Inside a robot's turret the cables rise from a tube and must be led to the shoulder. We need the support between.

Datum: the swing axis at the top of the turret's 22 mm iron roof; x forward, z up.
- The tube comes up on the axis through a 108 mm hole.
- Hold the whole harness, 68 wide and 42 deep, over the tube at about x 0, y −34, z 170.
- One branch, 68 × 21, goes on and must point at the shoulder axis (x 280, z 556), still at y −34.
- A motor fills x 75 to 255, y ±90, up to z 214. Its round cap, 110 in diameter, goes on from the middle up to z 264.
- The arm's hub sweeps a radius of 170 round the shoulder axis.
- A grease fitting of radius 14 stands at x −120, y −110.

Nylon ties 7.6 wide hold the cables. Allow 100 N in any direction at the upper one. Quantity: 300 a year.

The cables need two directions, first up and then forward over the motor, so the mast is one strip with two bends: a foot and two legs.

The foot lies behind the tube's hole on two M8. The first leg leans 17° forward. At the lower tie its face is 22 behind the axis, which centres the 42 mm bundle over the tube. At z 211 the strip bends to 51° above level, and the branch under it points at the shoulder axis. The branch clears the motor's cap by 40. The second leg is 240 long and ends 41 short of the hub's sweep.

The upper tie is 451 from the foot's screws, so 100 N gives 45.1 N m. Beside their holes 64 × 6 mm of S235 is left, so that is 45,100/384 = 117 MPa; 3 mm sheet would see four times as much and yield.

Notches beside each tie leave 68, the harness's width. The strip is laser-cut, bent with a 6 mm inside radius and zinc-plated.

The part in CadQuery (millimetres):

```python
"""Harness mast. Holds the whole harness over the swing tube, and leads the wrist's branch past the swing motor to the arm's hub.
Here z counts from the robot's underside, so the top of the turret's roof lies at 344."""

import math
import cadquery as cq

SHOULDER_X, SHOULDER_Z = 280, 900

METRIC = {3: (0.5, 3.4, 5.5, 2.5), 4: (0.7, 4.5, 7, 3), 5: (0.8, 5.5, 8.5, 4), 6: (1, 6.6, 10, 5), 8: (1.25, 9, 13, 6), 10: (1.5, 11, 16, 8),
          12: (1.75, 13.5, 18, 10), 16: (2, 17.5, 24, 14), 20: (2.5, 22, 30, 17), 24: (3, 26, 36, 19)}
HOLDER = (30, 30, 45, 82, 3)
BUNDLE_WIDTH = 68
BRANCH = 20.6
BRANCH_Y = -34  # where the wrist's branch passes through the arm's hub
MAST_X, MAST_KNEE, MAST_FOOT, MAST_LENGTH, MAST_THICK = -75, (-10, 555), 45, 240, 6
MAST_SCREWS = [(MAST_X - 30, BRANCH_Y - 20), (MAST_X - 30, BRANCH_Y + 20)]
ROOF = 344


def mast_legs():
    """The mast's two legs, x along each and z toward the cables, and how far along it the tie lies. The upper one points the bundle at the shoulder's axis."""
    root, (x, z) = (MAST_X, ROOF), MAST_KNEE
    slopes = math.atan2(z - root[1], x - root[0]), math.atan2(SHOULDER_Z - z, SHOULDER_X - x) + math.asin(BRANCH / 2 / math.dist(MAST_KNEE, (SHOULDER_X, SHOULDER_Z)))
    return [
        (cq.Plane(origin=(u, BRANCH_Y, w), xDir=(math.cos(slope), 0, math.sin(slope)), normal=(math.sin(slope), 0, -math.cos(slope))), tie)
        for (u, w), slope, tie in zip((root, MAST_KNEE), slopes, (180, MAST_LENGTH - 17))
    ]


t, half, legs = MAST_THICK, HOLDER[3] / 2, mast_legs()
tip = legs[1][0].toWorldCoords((MAST_LENGTH, 0, 0))
near = [(MAST_X - MAST_FOOT, ROOF), (MAST_X, ROOF), MAST_KNEE, (tip.x, tip.z)]
normals = [cq.Vector(0, 0, -1)] + [leg.zDir for leg, _ in legs]
far = []
for (x, z), m, n in zip(near, normals[:1] + normals, normals + normals[-1:]):
    shift = (m + n) * (t / (1 + m.dot(n)))
    far.append((x - shift.x, z - shift.z))

mast = cq.Workplane("XZ", origin=(0, BRANCH_Y, 0)).polyline(near + far[::-1]).close().extrude(half, both=True)
for (x, z), r in ((near[1], 2 * t), (near[2], t), (far[2], 2 * t), (far[1], t)):
    mast = mast.edges("|Y").edges(cq.selectors.NearestToPointSelector((x, BRANCH_Y, z))).fillet(r)

mast = mast.cut(cq.Workplane("XY", origin=(0, 0, ROOF)).pushPoints(MAST_SCREWS).circle(METRIC[8][1] / 2).extrude(t))

notch = 2 * half - BUNDLE_WIDTH / 2
notch_y = BUNDLE_WIDTH / 2 + notch / 2
for leg, tie in legs:
    mast = mast.cut(
        cq.Workplane(leg)
        .workplane(offset=1)
        .pushPoints([(tie, -notch_y), (tie, notch_y)])
        .rect(9, notch)
        .extrude(-t - 2)
    )

result = mast
```
